This is the round wall of the robot's base, between the base plate and the bearing on which the column turns. Heights count from the plate's top, angles from the connector port.

- A seat ring, 640 mm in diameter, sits inside from 225 to 250 mm. It must be gripped without a gap.
- A thin ring closes the top at 290 mm.
- Two flat frames, 190 wide and 180 high, are let into the wall, centred at 132 mm. One is the port, the other a hatch at 80 degrees.
- Nine ribs stand inside, every 40 degrees; the nearest are 20 degrees from the port.
- An 8 mm gauge pin enters at 274 mm, 43 degrees from the port, on the side away from the hatch.
- The slew stop, a bar 30 mm thick, is welded to the wall's inside and under the seat ring, from 145 to 225 mm, 40 degrees beyond the hatch. A stop lug on the column strikes it.
- Fork pockets stand on the plate, 433 mm from the axis at their nearest corners. The forks run through them and past the wall, in lanes that begin 340 mm from the axis.

Loads: 9.4 kN down, 5.6 kN m tilting, 3.4 kN m turning. In a crash the slew stop takes 50 kN, 185 mm from the axis. We need 60 a year.

The ring has to be gripped tightly, and a ready-made tube would need clearance to get it in. So I roll the wall from 10 mm S235 plate and leave the seam open until the ring is inside. The shell is then drawn round it and welded; a 1 mm root gap takes up the difference.

Outside diameter is 660 mm, 10 mm clear of the passing forks, and height 290 mm. The two windows are laser-cut in the flat blank, 180 mm high from 42 to 222 mm, so they end just under the ring. The seam lies midway between them, at 40 degrees, where there is also no rib.

Strength does not set the wall: 5.6 kN m gives 1.7 MPa in the full shell, and about 3 MPa at the height of the windows. A crash on the slew stop turns the wall with 50 kN x 0.185 m = 9.3 kN m, which is only 1.4 MPa of shear in the full shell. Beside the stop it is far more: if the whole 50 kN went into the wall over the bar's height of 80 mm, that would be 50,000 / (80 x 10) = 63 MPa, still well below the 235 MPa at which S235 yields. The thickness goes into stiffness under the bearing. The 8 mm gauge hole is drilled after welding, so that distortion does not move it.

CAD program (CadQuery, mm):

```python
"""Base drum. It stands on z = 0, the base plate's top. The seam lies toward +y; seen from above, the port is 40 degrees clockwise from it and the hatch 40 degrees counter-clockwise."""

import math
import cadquery as cq

STAND_H = 280
SHIM_T = 6
PLATE_T = 20
PLATE_Z = STAND_H + SHIM_T
DRUM_D = 660
DRUM_T = 10
DRUM_Z = PLATE_Z + PLATE_T
DRUM_TOP = 600
DRUM_RING_T = 4
SEAM = 1  # root gap of a rolled shell
PORT_W = 190
PORT_H = 180
PORT_Z = 438
HATCH_TURN = 80  # from the port to the hatch through which the stop lug is changed
SLEW_ZERO_D = 8
SLEW_ZERO_Z = 580
DRUM_ZERO = 47


def polar(r, degrees):
    return r * math.cos(math.radians(degrees)), r * math.sin(math.radians(degrees))


def rolled_shell(d, t, height):
    """A rolled cylinder whose welded seam lies toward +y."""
    gap = math.degrees(SEAM / (d / 2))
    return (
        cq.Workplane("XZ")
        .moveTo(d / 2 - t, 0)
        .rect(t, height, centered=False)
        .revolve(360 - gap, (0, 0, 0), (0, 1, 0))
        .rotate((0, 0, 0), (0, 0, 1), 90 + gap / 2)
    )


PORT_ANGLE = math.degrees(math.asin(PORT_W / 2 / (DRUM_D / 2 - DRUM_T)))
DRUM_SEAM_TURN = 40  # the seam lies between two ribs, between port and hatch
DRUM_ZERO_ANGLE = DRUM_ZERO - DRUM_SEAM_TURN
DRUM_ZERO_AT = cq.Plane(
    origin=(*polar(DRUM_D / 2, DRUM_ZERO_ANGLE), SLEW_ZERO_Z - DRUM_Z),
    normal=(*polar(1, DRUM_ZERO_ANGLE), 0),
)

drum = rolled_shell(DRUM_D, DRUM_T, DRUM_TOP - DRUM_RING_T - DRUM_Z)

for turn in (0, HATCH_TURN):  # windows for the port and the hatch
    window = (
        cq.Workplane("XY", origin=(0, 0, PORT_Z - PORT_H / 2 - DRUM_Z))
        .polyline([(0, 0)] + [polar(DRUM_D, 90 + turn - DRUM_SEAM_TURN + s * PORT_ANGLE) for s in (-1, 1)])
        .close()
        .extrude(PORT_H)
    )
    drum = drum.cut(window)

drum = drum.cut(cq.Workplane(DRUM_ZERO_AT).circle(SLEW_ZERO_D / 2).extrude(-(DRUM_T + 1)))

result = drum
```
